- Job: the gripping part of a 150 mm vacuum suction cup that lifts oily sheet metal. It wears out and is replaced alone.
- Datum: z = 0 is the top of an aluminium washer bonded inside it.
- Washer: bore 36, outside 74, z -4 to 0; brim 71.5 to 81.7 across, z 0.4 to 1.6; eight 5 mm holes on a 57 mm circle, which must pass air.
- Clamp: a rib of bore 79 enters from outside, z -2.7 to 0. Above it the clamp's bore is 83.6, below it 86.6.
- Disc on top: underside at z 2.5, with a sealing land 68 to 70.5 across at z 1.9 and a 29.8 mm spigot down to z -1.5. Air leaves through the spigot.
- Work: flat, or domed to 180 mm radius. Stroke at least 12 mm; free lip no lower than z -46.
- Load at -90 kPa: 922 N pull, 902 N sideways.
- 15 to 40 °C; no marks on the sheet.
- 3,000 a year.

The lip must follow the sheet while the neck stays put, so the part is soft rubber, a two-part polyurethane of 40 Shore A, cast round the washer.

- **Wall:** it grows from about 3.5 mm at the 4.5 mm bead to 7 mm at the neck.
- **Underside:** smooth outside 117 mm, to seal. Inside, 16 ribs and 16 cleats keep air channels open when the dome flattens.
- **Feet:** the eight long ribs end 14.2 mm above the lip, which sets the stroke. Their soles rise inward at 7° and clear a 180 mm dome by 1.6 mm.
- **Neck:** the groove is 80 mm across, so the clamp's rib squeezes its 3 mm wall by 0.5 mm. The flange wraps the brim, with 0.4 mm of rubber beneath it.
- **Rim:** 2.5 mm thick over the washer; the disc's land presses it by 0.6 mm.
- **Holes:** eight of 6.5 mm under the washer's own. The mould's pins form them and carry the washer.

Walls have 1.5° of draft; the groove needs a split ring in the mould.

CAD program (FreeCAD, mm):

```python
"""Cup."""

import FreeCAD as App
import Part
from FreeCAD import Vector
import math

LIP_D = 150
CUP_H = 40.5
STROKE = 14.2
BEAD_D = 4.5
DOME_FOOT_D, DOME_R = 144.5, 85
NECK_D, NECK_Z, NECK_BLEND = 85, 30.2, 2
GROOVE_D, GROOVE_Z0, GROOVE_Z1 = 80, 34.5, 38
GROOVE_FLANK = 2  # degrees, the draft of the clamp's rib
FLANGE_D = 82.5
RIM_BORE, RIM_STEP, RIM_STEP_H = 68, 0.4, 0.7
COLLAR_D, COLLAR_BORE = 42.5, 30
FLOOR_Z = 34
ROOF_D, ROOF_Z = 66, 28  # the flat inside the dome
BEAD_LEAVE = 40  # degrees under the bead's middle, where the sealing band begins
VENTS, VENT_D, VENT_PCD = 8, 6.5, 57
CUP_DRAFT = 1.5  # degrees
SOLE_D, SOLE_Z, SOLE_SLOPE = 117, 11, 23
LONG_RIB_W, LONG_RIB_NOSE = 8.6, 16  # the nose's radius from the axis
SHORT_RIB_W, SHORT_RIB_NOSE = 7.2, 35
CLEAT_W, CLEAT_NOSE = 7.2, 50
FOOT_D, FOOT_SLOPE, FOOT_HEEL = 64, 7, 10  # their outer circle; sole and heel in degrees
RIB_BURY = 3  # how far a rib's root reaches into the wall
RIB_PITCH = 360 / VENTS
WASHER_D, WASHER_BORE, WASHER_T = 74, 36, 4
BRIM_D, BRIM_BORE, BRIM_T = 81.7, 71.5, 1.2
BRIM_SKIN, BRIM_ROOT, BRIM_EDGE = 0.4, 0.8, 0.2  # the rubber under the brim, and the rounds at its root and its edge
LEAD_IN = 0.5

ORIGIN, UP = Vector(0, 0, 0), Vector(0, 0, 1)


def tan(degrees):
    return math.tan(math.radians(degrees))


def polar(radius, degrees):
    angle = math.radians(degrees)
    return Vector(radius * math.cos(angle), 0, radius * math.sin(angle))


WASHER_TOP = FLOOR_Z + WASHER_T
LIP = Vector(0, 0, -WASHER_TOP)  # the cup's own origin is the top of its washer
BRIM_Z = GROOVE_Z1 + BRIM_SKIN - FLOOR_Z
BRIM_TOP = BRIM_Z + BRIM_T
BEAD_AT = Vector((LIP_D - BEAD_D) / 2, 0, BEAD_D / 2)


def flank_z(radius):
    """Height of the upper flank of the cup's groove."""
    return GROOVE_Z1 + (radius - FLANGE_D / 2) * tan(GROOVE_FLANK)


def turned(points):
    """A solid of revolution about z from a polygon of (radius, z) points."""
    corners = [Vector(0, radius, z) for radius, z in points]
    return Part.Face(Part.makePolygon(corners + corners[:1])).revolve(ORIGIN, UP, 360)


def washer_section():
    """Half the section of the support washer: a flat ring with a raised brim."""
    # radius, z and round of each corner; all corners are square, the first and the last are sharp
    corners = [(WASHER_BORE / 2, 0, 0), (WASHER_D / 2, 0, 0), (WASHER_D / 2, BRIM_Z, BRIM_ROOT),
               (BRIM_D / 2, BRIM_Z, BRIM_EDGE), (BRIM_D / 2, BRIM_TOP, BRIM_EDGE),
               (BRIM_BORE / 2, BRIM_TOP, LEAD_IN), (BRIM_BORE / 2, WASHER_T, LEAD_IN), (WASHER_BORE / 2, WASHER_T, 0)]
    points = [Vector(radius, 0, z) for radius, z, _ in corners]
    edges, last = [], points[-1]
    for i, point in enumerate(points):
        size = corners[i][2]
        back = (points[i - 1] - point).normalize()
        ahead = (points[(i + 1) % len(points)] - point).normalize()
        start, end = point + back * size, point + ahead * size
        edges.append(Part.LineSegment(last, start).toShape())
        if size:
            middle = point + (back + ahead) * (size * (1 - math.sqrt(0.5)))
            edges.append(Part.Arc(start, middle, end).toShape())
        last = end
    return Part.Face(Part.Wire(edges))


def cup_section():
    """Half the section of the rubber: bead, dome, neck, and the rim and collar that lap over the washer."""
    lean, washer = tan(CUP_DRAFT), washer_section()
    band = BEAD_AT + polar(BEAD_D / 2, 180 + BEAD_LEAVE)
    crest = BEAD_AT + polar(BEAD_D / 2, math.degrees(math.acos((DOME_FOOT_D - LIP_D + BEAD_D) / BEAD_D)))
    neck = Vector(NECK_D / 2, 0, NECK_Z)
    lap = CUP_H - WASHER_TOP

    # the dome's arc bulges outwards between crest and neck
    chord = neck - crest
    outward = Vector(chord.z, 0, -chord.x).normalize()
    dome_at = (crest + neck) * 0.5 - outward * math.sqrt(DOME_R ** 2 - (chord.Length / 2) ** 2)

    # the blend touches the dome and the drafted neck
    side, rise = polar(1, CUP_DRAFT), polar(1, 90 + CUP_DRAFT)
    offset = neck + side * NECK_BLEND - dome_at
    along = offset.dot(rise)
    climb = -along + math.sqrt(along ** 2 - offset.dot(offset) + (DOME_R + NECK_BLEND) ** 2)
    blend_at = dome_at + offset + rise * climb
    normal = (blend_at - dome_at).normalize()
    blend_start = dome_at + normal * DOME_R
    blend_middle = blend_at - (side + normal).normalize() * NECK_BLEND
    blend_end = blend_at - side * NECK_BLEND

    outline = [
        (NECK_D / 2 - (GROOVE_Z0 - NECK_Z) * lean, GROOVE_Z0), (GROOVE_D / 2, GROOVE_Z0),
        (GROOVE_D / 2, flank_z(GROOVE_D / 2)), (FLANGE_D / 2, GROOVE_Z1), (FLANGE_D / 2 - lap * lean, CUP_H),
        (RIM_BORE / 2 + lap * lean, CUP_H), (RIM_BORE / 2, WASHER_TOP + RIM_STEP_H),
        (RIM_BORE / 2 - RIM_STEP, WASHER_TOP + RIM_STEP_H), (RIM_BORE / 2 - RIM_STEP - RIM_STEP_H * lean, WASHER_TOP),
        (COLLAR_D / 2, WASHER_TOP), (COLLAR_D / 2 - lap * lean, CUP_H),
        (COLLAR_BORE / 2 + lap * lean, CUP_H), (COLLAR_BORE / 2, WASHER_TOP),
        (COLLAR_BORE / 2 + (WASHER_TOP - ROOF_Z) * lean, ROOF_Z), (ROOF_D / 2, ROOF_Z)]
    edges = [
        Part.Arc(band, BEAD_AT + Vector(BEAD_D / 2, 0, 0), crest).toShape(),
        Part.Arc(crest, dome_at + outward * DOME_R, blend_start).toShape(),
        Part.Arc(blend_start, blend_middle, blend_end).toShape()]
    edges += Part.makePolygon([blend_end] + [Vector(radius, 0, z) for radius, z in outline]).Edges
    edges.append(Part.Arc(Vector(ROOF_D / 2, 0, ROOF_Z), Vector(SOLE_D / 2, 0, SOLE_Z), band).toShape())
    section = Part.Face(Part.Wire(edges))
    return section.cut(washer.translated(Vector(0, 0, FLOOR_Z))).Faces[0]


def rib(width, nose):
    """A radial rib along +x with a round inner end; its outer end runs into the dome's wall. One that reaches under the neck has a foot."""
    end, top = SOLE_D / 2 + RIB_BURY / 3, ROOF_Z + RIB_BURY / 6
    sole = lambda radius: (radius, SOLE_Z + (SOLE_D / 2 - radius) * tan(SOLE_SLOPE))
    heel = lambda z: FOOT_D / 2 + (z - STROKE) * tan(FOOT_HEEL)
    z0, height = SOLE_Z - RIB_BURY / 3, FLOOR_Z - SOLE_Z
    x0, low = nose + width / 2, width / 2
    high = low + height * tan(CUP_DRAFT)
    round_end = Part.makeCone(low, high, height, Vector(x0, 0, z0), UP, 180)
    round_end.rotate(Vector(x0, 0, z0), UP, 90)
    profile = Part.makePolygon([
        Vector(x0, -low, z0), Vector(x0, low, z0), Vector(x0, high, z0 + height),
        Vector(x0, -high, z0 + height), Vector(x0, -low, z0)])
    straight = Part.Face(profile).extrude(Vector(end - nose, 0, 0))
    bar = round_end.fuse(straight).removeSplitter()
    return bar.common(turned([
        (0, SOLE_Z), (heel(SOLE_Z), SOLE_Z), sole(heel(sole(FOOT_D / 2)[1])), sole(end),
        (end, SOLE_Z + RIB_BURY), (NECK_D / 2 - RIB_BURY, top), (0, top)]))


def around(shape, count, start=0):
    """Copies of a shape, evenly spaced about z."""
    return [shape.rotated(ORIGIN, UP, start + i * 360 / count) for i in range(count)]


def make_cup():
    section = cup_section()
    long_rib, short_rib, cleat = rib(LONG_RIB_W, LONG_RIB_NOSE), rib(SHORT_RIB_W, SHORT_RIB_NOSE), rib(CLEAT_W, CLEAT_NOSE)
    lean, vent = tan(CUP_DRAFT), FLOOR_Z - ROOF_Z + RIB_BURY
    foot_sole = lambda radius: (radius, STROKE + (FOOT_D / 2 - radius) * tan(FOOT_SLOPE))
    cup = section.revolve(ORIGIN, UP, 360)
    ribs = around(short_rib, VENTS) + around(long_rib, VENTS, RIB_PITCH / 2) + around(cleat, 2 * VENTS, RIB_PITCH / 4)
    cup = cup.multiFuse(ribs).removeSplitter()
    # the soles of the feet
    cup = cup.cut(turned([(0, 0), (SHORT_RIB_NOSE, 0), foot_sole(SHORT_RIB_NOSE), foot_sole(0)]))
    hole = Part.makeCone(VENT_D / 2 + vent * lean, VENT_D / 2, vent, Vector(VENT_PCD / 2, 0, FLOOR_Z - vent))
    cup = cup.cut(around(hole, VENTS)).removeSplitter()
    return cup.translated(LIP)


result = make_cup()
Part.show(result)
```
